The rear skin of an indoor robot needs a hold at its middle, where someone may tug at it with 100 N; this part, 100 a year, ties it to the floor plate and must come away with ordinary tools, because the battery slides out over the same spot. From the floor plate's top, the skin's inner face and the centre plane, the skin has countersunk M4 holes 38 mm up, 28 mm to either side, and the floor M4 threads 18 mm in, 28 mm to either side. The battery's rear wall stands 34 mm in, its fixing lugs begin 58 mm to either side, and its handle hangs from 68 mm up and almost touches the skin.

An angle is enough: 4 mm S235, laser-cut with one bend and zinc-plated. The thickness lets the skin's M4 screws thread straight into the upright, so there are no loose nuts behind a closed skin.

A tug of 100 N at 38 mm height makes 3.8 N m. Over the 90 mm wide bend, with a section modulus of 90 x 4² / 6 = 240 mm³, that is 16 MPa.

The neighbours set the outline. At 50 mm high it stays 18 mm under the battery's handle. At 90 mm wide it ends 13 mm before the lugs, and its foot reaches 28 mm in, 6 mm short of the battery.

The foot has two clearance holes of 4.5 mm, with screws from above. Once the skin is off, those two screws free the bracket and the battery's way is open.

The model, in CadQuery:

```python
"""Tail bracket."""

import cadquery as cq

CLEAR = {3: 3.4, 4: 4.5, 5: 5.5, 6: 6.6, 8: 9, 10: 11}  # ISO 273 clearance holes
BRACKET_T = 4
BASE_L = 952
SKIN_T = 4
TAIL_BRACKET_W = 90
TAIL_BRACKET_H = 50
TAIL_SCREW_X = 28
TAIL_SCREW_Y = 454
SIDES = (-1, 1)

t, nose = BRACKET_T, BASE_L / 2 - SKIN_T
length = nose - TAIL_SCREW_Y + 2

bracket = (
    cq.Workplane("YZ")
    .moveTo(0, TAIL_BRACKET_H)
    .lineTo(0, 2 * t)
    .tangentArcPoint((2 * t, 0), relative=False)
    .lineTo(2 * t + length, 0)
    .lineTo(2 * t + length, t)
    .lineTo(2 * t, t)
    .tangentArcPoint((t, 2 * t), relative=False)
    .lineTo(t, TAIL_BRACKET_H)
    .close()
    .extrude(TAIL_BRACKET_W / 2, both=True)
)
bracket = (
    bracket.copyWorkplane(cq.Workplane("XZ"))
    .pushPoints([(i * TAIL_SCREW_X, TAIL_BRACKET_H - 12) for i in SIDES])
    .circle(4 / 2)
    .cutBlind(-t)
)
bracket = (
    bracket.copyWorkplane(cq.Workplane("XY"))
    .pushPoints([(i * TAIL_SCREW_X, nose - TAIL_SCREW_Y) for i in SIDES])
    .circle(CLEAR[4] / 2)
    .cutBlind(t)
)

result = bracket
```
